Insulating cover for a live copper comb that links three terminals in a distribution board. Datum: middle of the comb's lower edge; x along it, y to the back, z up.

- Comb: 1.5 mm thick, 78.2 long, 10.5 high. Lower corners are cut away 3 high beyond x = ±32.25.
- Square-edged windows with round ends through it, 4.5 × 1.5 overall, centred at x = ±34.5, z = 6.
- Necks 5 wide rise at x = 0 and ±35.6. From z = 11.6 they lean back at 18°, to 0.69 offset at z = 14.3.
- The comb enters straight down.
- Device housings begin at z = 13.1. Room: z down to −2.9, y from −2.5 to 2.4, 90 long.
- Cover the comb below the housings on all other sides: 500 V, flame class V-0.
- Stay on under 20 N downward, anywhere along the length, at 80 °C.
- 100,000 a year.

The cover must grip smooth copper inside a space under 5 mm thick, so I use the comb's windows. It is a closed-ended trough, injection moulded in heat-resistant V-0 PC-ABS, which stays stiff when warm.

Two pairs of barbs reach 0.25 mm into the windows. That is shallow enough to strip off a plain blade core. The nearby end walls stiffen the sides, so the barbs hold despite their 45° undersides. I expect more than 20 N at 80 °C, to be tested. Lead-ins at 15° spread the walls as the comb goes in.

Walls are 1.05 mm and the floor is 0.9 mm, with 0.5° draft. The spine keeps 0.09 mm a side at the floor, so it does not wedge the walls. At the mouth the wall thins to 0.8 mm over 1 mm of height, because the leaning necks would otherwise foul it. The outside is 81 × 4 × 13.5 mm, with its rim 0.5 mm short of the housings.

The part in build123d (millimetres):

```python
"""Sleeve. Here z = 0 is its underside; the comb's lower edge, the brief's datum, lies at z = FLOOR."""

from math import radians, tan
from build123d import *

STRIP = 1.5  # half-hard copper, bare
WINDOW_PITCH, WINDOW_Z = 69, 5.25  # between their centres, and their lower edges
SLEEVE_L, SLEEVE_W, SLEEVE_H = 81, 4, 13.5  # length and width at the rim
RIM, DRAFT = 0.8, 0.5
CORNER_R, BOTTOM_R = 1.2, 1  # upright corners, lower edges
WALL, FLOOR, MOUTH_H = 1.05, 0.9, 1  # the wall tapers to the rim over MOUTH_H and clears the joggles
POCKET_R, INSIDE_R = 0.5, 0.2  # the pocket's upright corners, and round its floor
RIB_W = 2.5  # a pair of ribs at each window, where the end wall stiffens the sides
BARB, BARB_LAND, BARB_R = 0.25, 0.2, 0.1  # reach into the window (as much as strips off a core), tip, rounding
LEAD_ANGLE, HOLD_ANGLE = 15, 45  # the barb's upper and lower faces, from upright


def rib_pair():
    """Two facing ribs that lie on the spine; the walls spring apart and the barbs close into its window."""
    root, crest, tip = SLEEVE_W / 2 - WALL, STRIP / 2, STRIP / 2 - BARB
    foot = crest - WINDOW_Z * tan(radians(DRAFT))
    nose = WINDOW_Z + BARB / tan(radians(HOLD_ANGLE))
    top = nose + BARB_LAND + (root - tip) / tan(radians(LEAD_ANGLE))
    with BuildPart(mode=Mode.PRIVATE) as ribs:
        with BuildSketch(Plane.YZ) as profile:
            Polygon((0, 0), (0, -INSIDE_R), (root, -INSIDE_R), (root, top), (tip, nose + BARB_LAND), (tip, nose),
                    (crest, WINDOW_Z), (foot, 0), align=None)
            fillet(profile.vertices().sort_by_distance((foot, 0))[0], INSIDE_R)
            fillet(profile.vertices().filter_by_position(Axis.Y, WINDOW_Z - BARB_R, top - BARB_R), BARB_R)
        extrude(amount=RIB_W / 2, both=True)
        draft(ribs.faces().filter_by(Axis.X), Plane.XY.offset(top), DRAFT)
        mirror(about=Plane.XZ)
    return ribs.part


with BuildPart() as sleeve:
    with BuildSketch(Plane.XY.offset(SLEEVE_H)):
        RectangleRounded(SLEEVE_L, SLEEVE_W, CORNER_R)
    extrude(amount=-SLEEVE_H, taper=DRAFT)
    fillet(sleeve.edges().group_by(Axis.Z)[0], BOTTOM_R)
    with BuildSketch(Plane.XY.offset(SLEEVE_H)):
        RectangleRounded(SLEEVE_L - 2 * WALL, SLEEVE_W - 2 * WALL, POCKET_R)
    extrude(amount=FLOOR - SLEEVE_H, taper=DRAFT, mode=Mode.SUBTRACT)
    fillet(sleeve.edges(Select.LAST).group_by(Axis.Z)[0], INSIDE_R)
    rim = sleeve.faces().sort_by(Axis.Z)[-1]
    chamfer(rim.inner_wires()[0].edges(), WALL - RIM, MOUTH_H, reference=rim)
    with Locations((0, 0, FLOOR)), GridLocations(WINDOW_PITCH, 0, 2, 1):
        add(rib_pair())

result = sleeve.part
```
